One of two long beams of a floor track that carries a travelling robot. 60 a year.

Datum: x from mid-length, y outward from the beam's centreline, z up from its underside.
- 6 mm end plates close the track at 5,830 mm overall.
- Feet at x = −2,697 and every 735 mm to 1,713, then at 2,539.
- Cross ties are welded to the face y = −90. A rail pad is welded to the face y = 90, centred at z = 82.
- Covers lie on z = 180. M8 screws at y = 15 and 65, x = ±500, ±580, ±1,580, ±1,657.5, ±1,977.5, ±2,557.5 and ±2,877.5.
- End stops: 10 mm dowels in the same two rows, at x = −2,895.5 and 2,575.5; 15 kN per stop.
- Switch brackets: M6 at z = 46, 28 mm either side of x = −2,652, 210 and 2,375.
- Load: 10.8 kN down, about 125 mm outside the centreline, anywhere from x = −2,736 to 2,426, where the carriage's guide blocks run from stop to stop. Sag under 0.05 mm.

The load hangs outside the beam, so it twists the beam as well as bending it. That calls for a closed section: 180 × 180 × 8 hollow section in S235, sawn to 5,818 mm.

Over the widest span, 826 mm, 10.8 kN bends it by FL³/48EI = 0.02 mm. Shear in the two side walls adds FL/4GA = 0.01 mm, and the 1.35 kN m of twist about 0.01 mm at the rail. That makes 0.04 mm in all, under the 0.05 mm allowed. An open I-section of the same height would twist several times as much.

The 8 mm wall also holds the threads, six turns of M8, so no nuts are needed inside a closed beam. Two 10 mm dowels take an end stop's 15 kN at 15,000/(2 × 10 × 8) = 94 MPa on the wall. The screw holes in the top vent the beam.

The screw holes are drilled and tapped under a jig. The faces stay as rolled, because the pad welded to the outside is machined afterwards and gives the rail its line.

The model, in FreeCAD:

```python
"""Far beam."""

import FreeCAD as App
import Part
from FreeCAD import Vector

X, Y, Z = Vector(1, 0, 0), Vector(0, 1, 0), Vector(0, 0, 1)
SIDES = (-1, 1)  # near, far
TRACK_X0, TRACK_L = -4450, 5830
TRACK_MID = TRACK_X0 + TRACK_L / 2
SOLE_Z = 22
SOLE_T = 10
BEAM, BEAM_WALL, BEAM_R, BEAM_Y = 180, 8, 12, 240  # square hollow section
BEAM_Z = SOLE_Z + SOLE_T
BEAM_OUT = BEAM_Y + BEAM / 2
END_T = 6
BEAM_L = TRACK_L - 2 * END_T
END_COVER_L, MID_COVER_L = 1295, 1080
END_COVERS = [s * (TRACK_L - END_COVER_L) / 2 for s in SIDES]  # from the track's middle
MID_COVERS = [-MID_COVER_L, 0, MID_COVER_L]
END_COVER_X, MID_COVER_X, COVER_SCREW_Y = (-610, -290, 290, 610), (-500, 500), (255, 305)
STOP_DOWEL_BACK = 18
STOP_X = (TRACK_MID + END_COVERS[0] + END_COVER_X[0], TRACK_MID + END_COVERS[1] + END_COVER_X[2])
SWITCH_X = (-4212, -1350, 815)
SWITCH_SCREW_Z = 78
THROUGH = 1  # overrun of a cutter on each side of the wall


def square_bar(size, radius, z):
    """A bar along X with rounded corners, its underside at z."""
    bar = Part.makeBox(BEAM_L, size, size, Vector(-BEAM_L / 2, -size / 2, z))
    return bar.makeFillet(radius, [e for e in bar.Edges if abs(e.tangentAt(e.FirstParameter).dot(X)) > 0.9])


def bore(shape, at, way, d, wall, lead=0):
    """Bores right through a wall whose outward normal is way. lead: chamfer at the mouth."""
    inward = way * -1
    shape = shape.cut([Part.makeCylinder(d / 2, wall + 2 * THROUGH, p + way * THROUGH, inward) for p in at])
    if lead:
        shape = shape.cut([Part.makeCone(d / 2 + lead, d / 2, lead, p, inward) for p in at])
    return shape


def fitted(shape, at, way, d, wall, lead=0.5):
    """A seat that is reamed or finish bored."""
    return bore(shape, at, way, d, wall, lead)


def threaded(shape, at, way, d, wall):
    """A thread right through a wall."""
    return bore(shape, at, way, d, wall)


def cover_screws(middles, offsets):
    return [m + x for m in middles for x in offsets]


BEAM_TOP_HOLES = [Vector(x, y - BEAM_Y, BEAM) for x in cover_screws(END_COVERS, END_COVER_X) + cover_screws(MID_COVERS, MID_COVER_X)
                  for y in COVER_SCREW_Y]
SWITCH_BRACKET_X = [x + 25 for x in SWITCH_X]
SWITCH_SCREWS = [Vector(x + dx, BEAM_OUT, SWITCH_SCREW_Z) for x in SWITCH_BRACKET_X for dx in (-28, 28)]
FAR_BEAM_HOLES = [p - Vector(TRACK_MID, BEAM_Y, BEAM_Z) for p in SWITCH_SCREWS]
STOP_DOWEL_X = [x + end * STOP_DOWEL_BACK for x, end in zip(STOP_X, SIDES)]

beam = square_bar(BEAM, BEAM_R, 0)
beam = beam.cut(square_bar(BEAM - 2 * BEAM_WALL, BEAM_R - BEAM_WALL, BEAM_WALL))
beam = threaded(beam, BEAM_TOP_HOLES, Z, 8, BEAM_WALL)
beam = fitted(beam, [Vector(x - TRACK_MID, y - BEAM_Y, BEAM) for x in STOP_DOWEL_X for y in COVER_SCREW_Y], Z, 10, BEAM_WALL)
beam = threaded(beam, FAR_BEAM_HOLES, Y, 6, BEAM_WALL)

result = beam
Part.show(result)
```
